Each pair of legs under a 10.5 kg underwater robot is tied together at the bottom, so that the legs cannot spread. This part is the tie.

- It ends in two facing sockets whose centres are 276 mm apart.
- Each socket has a 13.0 mm bore, open from 18 to 64 mm from its centre.
- A vertical 3 mm pin crosses each socket, 54 mm from its centre.
- The tie's axis is 14 mm above the ground.
- Worst load: the robot is set down on a stone under the middle of one tie, with its full weight in air, 103 N.
- It may hold no trapped air or water; the sockets have drains.
- Sea water and sand.
- 40 a year.

Half-inch aluminium tube, 12.7 outside, slides into a 13.0 bore with 0.3 to spare, so stock needs no turning. Open ends let it flood and drain through the sockets.

The stone is the case that loads it. Taken as a beam over the full 276, it sees 103 × 276 / 4 = 7.1 N m. With a 1.6 wall the section modulus is 138 mm³, so the stress is 51 MPa, far below the yield of 6061-T6. The tube weighs about 36 g.

I saw it to 240 so that it reaches both socket floors, and drill 3 mm holes through both walls, 36 from each end, for the pins. Anodising after drilling protects the holes as well.

The model, in OpenSCAD:

```openscad
// Cross tube.

$fn = 96;

SKID_X = 138;
LEG_OD = 12.7;
LEG_WALL = 1.6;
SOCKET_D = 19.5;
SOCKET_FLOOR = 18;
SOCKET_PIN = 54;
LEG_PIN_D = 3;
eps = 0.01;

// A plain round tube from z0 to z1.
module ring(outside, bore, z0, z1) {
    translate([0, 0, z0])
        difference() {
            cylinder(d = outside, h = z1 - z0);
            translate([0, 0, -eps])
                cylinder(d = bore, h = z1 - z0 + 2 * eps);
        }
}

// A tube that bottoms in two sockets whose centres are span apart.
//
// It runs along z, with one socket's centre at z = 0; on the robot it lies level, with x vertical.
module strut(span) {
    difference() {
        ring(LEG_OD, LEG_OD - 2 * LEG_WALL, SOCKET_FLOOR, span - SOCKET_FLOOR);
        for (z = [SOCKET_PIN, span - SOCKET_PIN])
            translate([0, 0, z])
                rotate([0, 90, 0])
                    cylinder(d = LEG_PIN_D, h = SOCKET_D, center = true);
    }
}

strut(2 * SKID_X);
```
